Arm of a folding drawbar on an indoor tow vehicle, turned 180° by hand between stowed and towing. Datum: the hinge axis.

- Hinge block: slot 40 wide, 12 mm pin. When towing, a flat bed lies 12 below the axis, from 15 to 40 outward, and an 8 mm lock pin crosses at 21 outward, 14 up. From the bed to 20 inboard, the slot's floor is 28 below the axis.
- Cross bar: solid, 40 × 20 mm, flat side against the arm. Its centre is 175 from the axis and at the axis's height in both positions.
- Stowed, the deck is 36 below the axis and a mast foot begins 205 inboard.
- Load: 350 N outward on one hook, 300 to the side and 165 below the bar's centre.
- The bar must not work loose when shaken or pulled from either side.
- 400 a year.

The hook's offset puts 350 × 0.3 = 105 N m sideways between arm and bar. Screws alone would rely on friction, so two 8 mm dowels, 22 mm apart, take it: 4.8 kN each, 95 MPa in shear. Four M6 screws clamp the bar. The arm's dowel holes are reamed to 7.98 mm to grip the dowels, through bar and arm in one set-up. The bar's are then opened to 8 H7, so that it goes on with light taps, and the two stay a pair.

The profile is milled from 6061-T6, 39.6 mm wide for the 40 mm slot. The shank is 20 mm thick and lies under the bar, 6 mm above the deck, when stowed. The low pull bends it by 350 × 185 mm, 35 MPa at the inner screws; the sideways moment adds 28.

Around the hinge the arm deepens to hold a 14 mm bore for two pressed bushes and the 8.1 mm lock hole. A flat 12 mm from the axis rests on the bed when towing.

The model, in OpenSCAD:

```openscad
// Tongue, drawn stowed: the origin is on the hinge axis, +x is outward and +z up.

$fn = 96;
eps = 0.01;

LEAD = 0.5;  // lead-in chamfers
TONGUE_REACH = 175;
// 35 MPa across the inner screws from the low pull alone
TONGUE_W = 39.6;
TONGUE_T = 20;
TONGUE_BOSS = 12;
TONGUE_HEEL = 24;
TONGUE_ROOT = 30;
TONGUE_TAPER = 52;
LOCK_AT = [21, 14];
LOCK_HOLE = 8.1;
PIN_BUSH_D = 14;
PROFILE = 20;
BAR_HOLES = [24, 22];
DOWEL_SEAT = 7.98;  // the m6 dowels are pressed into the tongue, and the cross bar is pushed onto them

// The four corners of a hole pattern.
function grid(size, centre = [0, 0]) =
    [for (i = [-1, 1], j = [-1, 1]) centre + [i * size[0] / 2, j * size[1] / 2]];

function unit(v) = v / norm(v);

// Points of the arc that rounds corner p, between its neighbours a and b.
function arc(a, p, b, r) =
    let (
        u = unit(a - p),
        v = unit(b - p),
        half = acos(u * v) / 2,
        centre = p + unit(u + v) * r / sin(half),
        first = p + u * r / tan(half) - centre,
        start = atan2(first[1], first[0]),
        sweep = (180 - 2 * half) * sign(cross(p - a, b - p)),
        steps = ceil(abs(sweep) * $fn / 360)
    )
    [for (i = [0 : steps]) let (t = start + sweep * i / steps) centre + r * [cos(t), sin(t)]];

// Outline from corners given as [x, y, radius].
function rounded(corners) =
    let (n = len(corners), xy = [for (c = corners) [c[0], c[1]]])
    [for (i = [0 : n - 1])
        each corners[i][2] > 0
            ? arc(xy[(i + n - 1) % n], xy[i], xy[(i + 1) % n], corners[i][2])
            : [xy[i]]];

// Holes from each place down its z axis.
module drilled(places, d, depth) {
    for (place = places)
        translate([place[0], place[1], -depth - eps])
            cylinder(h = depth + 2 * eps, d = d);
}

// A bore across the tongue, with chamfers at its mouths.
module bore(d) {
    cylinder(h = TONGUE_W + 2 * eps, d = d, center = true);
    for (side = [0, 1])
        mirror([0, 0, side])
            translate([0, 0, TONGUE_W / 2 - LEAD - eps])
                cylinder(h = LEAD + 2 * eps, r1 = d / 2 - eps, r2 = d / 2 + LEAD + eps);
}

BAR_SPOTS = grid(BAR_HOLES);
DOWEL_SPOTS = [for (k = [-1, 1]) [0, k * BAR_HOLES[1] / 2]];

module tongue_outline() {
    top = -PROFILE / 2;
    low = -PROFILE / 2 - TONGUE_T;
    end = -TONGUE_REACH - PROFILE;
    polygon(rounded([
        [TONGUE_BOSS, TONGUE_BOSS, TONGUE_BOSS],
        [-TONGUE_ROOT, TONGUE_BOSS, 6],
        [-TONGUE_TAPER, top, 20],
        [end, top, 0],
        [end, low, 0],
        [-TONGUE_TAPER, low, 20],
        [-TONGUE_BOSS, -TONGUE_HEEL, 6],
        [TONGUE_BOSS, -5, 6]
    ]));
}

module tongue() {
    difference() {
        rotate([90, 0, 0])
            difference() {
                linear_extrude(TONGUE_W, center = true)
                    tongue_outline();
                bore(PIN_BUSH_D);
                translate([-LOCK_AT[0], -LOCK_AT[1], 0])
                    bore(LOCK_HOLE);
            }
        translate([-TONGUE_REACH, 0, -PROFILE / 2]) {
            drilled(BAR_SPOTS, 6, TONGUE_T);
            drilled(DOWEL_SPOTS, DOWEL_SEAT, TONGUE_T);
        }
    }
}

tongue();
```
